Each burner in our grill draws air through two round holes, and the fitter must be able to set how far they are open. There are four burners a grill, so 1,200 shutters a year.

The burner is a stainless tube, 25 mm outside. The holes are 15 mm in diameter, opposite each other on the tube's left and right. Take their centre as datum along the tube: the tube's front end is at −15.8, and the firebox wall at +38.8. A plate welded on the front end, no wider than the tube, leaves only a 15 mm hole for the valve's 13 mm nozzle. Underneath, at +13, the tube has a pilot hole for a 2.9 mm tapping screw, where a driver reaches from below.

The shutter must go from fully open to fully shut, and stay where it is set through years of heating and cooling. This end of the tube reaches about 80 °C, outdoors, with some grease. It goes on from the front end before the valve is fitted.

A sleeve that slides along the tube covers both holes at once, and one screw clamps it. It is 1 mm stainless 304, laser cut flat, rolled and passivated.

It wraps 300 degrees of the tube, with a 0.1 mm gap all round. The 60 degree opening is at the top, and the air holes begin 53 degrees from the top, so the sleeve still covers them with 23 degrees to spare. The opening is narrower than the tube, so the sleeve can't drop off.

The slot underneath sets the travel. It is 3.2 × 18.2 mm, and lets the 2.9 mm screw move 15.3, just over the holes' 15 mm. At one end the sleeve is clear of the holes, at the other right over them. A length of 26 mm leaves 3.9 mm of metal at each end of the slot, and stays 5 mm from the firebox wall when open.

The part in FreeCAD (millimetres):

```python
"""Air shutter. Slides along the burner, from clear of the air holes to right over them.

The origin is the sleeve's middle, on the tube's axis; y runs along the tube, z is up.
From the air holes' centre that middle lies at +5.35 when shut and +20.65 when open.
"""

import FreeCAD as App
import Part
from FreeCAD import Vector

THIN = 1
BURNER_D = 25
SHUTTER_L = 26
SHUTTER_ARC = 300
SHUTTER_SLOT = (3.2, 18.2)
SHUTTER_R = BURNER_D / 2 + 0.1

profile = Part.makePlane(THIN, SHUTTER_L, Vector(SHUTTER_R, -SHUTTER_L / 2, 0))
shutter = profile.revolve(Vector(0, 0, 0), Vector(0, 1, 0), SHUTTER_ARC)
shutter.rotate(Vector(0, 0, 0), Vector(0, 1, 0), 90 - SHUTTER_ARC / 2)

width, length = SHUTTER_SLOT
r = width / 2
y = length / 2 - r
outline = Part.Wire([
    Part.Arc(Vector(r, y, 0), Vector(0, y + r, 0), Vector(-r, y, 0)).toShape(),
    Part.LineSegment(Vector(-r, y, 0), Vector(-r, -y, 0)).toShape(),
    Part.Arc(Vector(-r, -y, 0), Vector(0, -y - r, 0), Vector(r, -y, 0)).toShape(),
    Part.LineSegment(Vector(r, -y, 0), Vector(r, y, 0)).toShape(),
])
slot = Part.Face(outline).extrude(Vector(0, 0, -BURNER_D))

result = shutter.cut(slot)
Part.show(result)
```
